- Job: one deck of a freezer drawer rack. It carries a sliding drawer and guides it sideways. The lowest deck also stands on the freezer's shelf.
- Drawer: 134.4 mm wide, flat-bottomed, and it should have 0.5 to 1 mm of play a side.
- Uprights: their inner faces are 136.6 mm apart. The front pair covers the first 24 mm from the rack's front; the rear pair covers the last 17 mm.
- Back panel: its inner face is 542.3 mm behind the rack's front and locates the deck.
- Below: the next drawer's top is 2.7 mm under this deck's flat underside.
- Rails: under every deck but the lowest, two angles are spot welded to the sheet along its sides, from 24 to 518 mm behind the rack's front. They hold down the tail of the drawer below, which pushes up on them with about 37 N when it is 458 mm out.
- Load: 14.8 N spread when shut. With the drawer 458 mm out, about 52 N bears on the front edge, over which the drawer slides.
- -86 °C to 121 °C steam; no lubricant.
- 4,000 a year.

The deck is a shallow channel in 0.5 mm stainless 304, laser-cut and folded on a press brake. Its outside width of 136.6 mm fits between the uprights, and the inside width of 135.6 mm leaves the drawer 0.6 mm a side.

The flanges are 14 mm high. They guide the drawer, give the uprights a lap to weld to, and stiffen the sheet: with about 760 mm⁴ over 542 mm, it sags 0.2 mm lengthwise under 14.8 N.

Both ends are hemmed under. The front hem gives the drawer a round edge to slide and tip on instead of a cut one, and the rear hem sets the deck against the back panel. The hems hang 1.5 mm below the sheet, so the drawer underneath still has 1.2 mm. They are 128 mm wide, which keeps them clear of the tools that fold the flanges. The lowest deck stands on them.

The model, in build123d:

```python
"""Shelf. Channel that carries and guides a drawer; the lowest is the base. Origin: middle of the underside."""

from build123d import *

LENGTH = 543.1
WIDTH = 138.2
SHEET, PLATE = 0.5, 0.8  # thin enough for a rack under 5 kg
BEND_R, HEM_R = 0.8, SHEET  # inside: on the bends of both, and on hems
HEM = HEM_R + SHEET  # a hem's outside radius
CORNER_R = 1.5
HEM_W, HEM_LEG = 128, 5  # the shelf is hemmed under at both ends
DEPTH = LENGTH - PLATE  # from the frame's front to the inside of the back
SHELF_W, FLANGE = WIDTH - 2 * PLATE, 14
ON_BASE = (Align.CENTER, Align.MIN)


def channel(width, height, t, r=BEND_R):
    """Section of a folded U, by its outside sizes."""
    with BuildSketch() as section:
        Rectangle(width, height, align=ON_BASE)
        fillet(section.vertices().group_by(Axis.Y)[0], r + t)
        with Locations((0, t)):
            RectangleRounded(width - 2 * t, 2 * height, r, align=ON_BASE, mode=Mode.SUBTRACT)
    return section.sketch


hem_side = -1

with BuildPart() as shelf:
    with BuildSketch(Plane.XZ):
        add(channel(SHELF_W, FLANGE, SHEET))  # full width under the drawer
    extrude(amount=DEPTH / 2 - HEM, both=True)
    fillet(shelf.edges().filter_by(Axis.X).group_by(Axis.Z)[-1], CORNER_R)
    # Hems, which stiffen and blunt the ends; the rear one sets the shelf against the back
    with BuildSketch(Plane.YZ):
        with Locations((0, SHEET / 2 + hem_side * (HEM - SHEET / 2))):
            SlotOverall(DEPTH, 2 * HEM)
            SlotOverall(DEPTH - 2 * SHEET, 2 * HEM_R, mode=Mode.SUBTRACT)
            Rectangle(DEPTH - 2 * (HEM + HEM_LEG), 2 * HEM, mode=Mode.SUBTRACT)
    extrude(amount=HEM_W / 2, both=True)

result = shelf.part
```
